The outlet of a vibrating bowl is a flat steel plate that overhangs the bowl's side. This piece holds up the overhanging end.

Datum: a point on the flat side of the bowl, level with the plate's underside; "out" is away from the bowl, "along" runs beside it.
- Bowl: aluminium, with two M5 threads 11.5 deep in the flat, 13 mm each way along and 15 below the datum.
- Plate: 5 mm thick, resting at datum level. Two M4 countersunk screws come down through it, 7.5 out, at 6 mm one way along and 5 the other, and reach 7 mm below it.
- The plate runs 30 mm out and 33 along.
- Load: plate and covers weigh about 0.3 kg and are shaken sideways at up to 18 g, about 50 N, 108 times a second.
- Nothing limits the room below or outside.
- 300 a year.

A plain block does this job, and it needs no milling. It is sawn from 303 stainless bar, 15 x 40 x 25 mm, drilled and tapped in a jig, and tumbled. Free-cutting stainless suits small threads and needs no coating.

The block is 15 mm out from the bowl, which puts the M4 threads in the middle of its top. They are 9 deep for the 7 mm of screw. A length of 40 spreads the two M5 screws 26 apart, so they resist the sideways shaking as a couple. The 25 mm height leaves 10 mm of block below them, and its back bears flat on the bowl.

The M5 holes run straight through and are countersunk outside, so no head sticks out. M5 x 25 screws then reach 10 mm into the aluminium, two diameters.

CAD program (CadQuery, mm):

```python
"""Outlet support. x is out, y along and z up; x starts at the bowl's axis, so the datum is at (96, 0, 0)."""

from math import radians, tan
import cadquery as cq

CLEAR = {3: 3.4, 4: 4.5, 5: 5.5, 6: 6.6, 8: 8.5, 10: 11}
PITCH = {3: 0.5, 4: 0.7, 5: 0.8, 6: 1, 8: 1.25, 10: 1.5, 16: 1.5}
TAP_DRILL = {3: 2.5, 4: 3.3, 5: 4.2, 6: 5, 8: 6.8, 10: 8.5, 16: 14.5}
SUNK_D = {4: 9, 5: 11.2}  # countersinks for ISO 10642 heads
FLAT_X = 96
SUPPORT_W, SUPPORT_H, SUPPORT_L = 15, 25, 40
PLATE_SCREWS = [(FLAT_X + SUPPORT_W / 2, y) for y in (-6, 5)]
SUPPORT_SCREWS = [(y, -15) for y in (-13, 13)]  # along and under the seat
SUPPORT_TAPS = [((x, y, 0), 4, 9) for x, y in PLATE_SCREWS]
RUN_OUT = 2.5  # pitches of drilled hole under a blind thread


def tapped(taps):
    """Blind tapped holes, as one body to take away."""
    holes = cq.Workplane("XY")
    for mouth, d, depth in taps:
        core, full = TAP_DRILL[d] / 2, depth + RUN_OUT * PITCH[d]
        hole = (
            cq.Workplane("XZ", origin=mouth)
            .polyline([(0, 0), (0, -full - core * tan(radians(31))), (core, -full), (core, -depth), (d / 2, -depth), (d / 2, 0)])
            .close()
            .revolve(360, (0, 0, 0), (0, 1, 0))
        )
        holes = holes.add(hole)
    return holes.combine()


support = (
    cq.Workplane("XY", origin=(FLAT_X, 0, -SUPPORT_H))
    .box(SUPPORT_W, SUPPORT_L, SUPPORT_H, centered=(False, True, False))
    .copyWorkplane(cq.Workplane("YZ", origin=(FLAT_X + SUPPORT_W, 0, 0)))
    .pushPoints(SUPPORT_SCREWS)
    .cskHole(CLEAR[5], SUNK_D[5], 90)
    .cut(tapped(SUPPORT_TAPS))
)

result = support
```
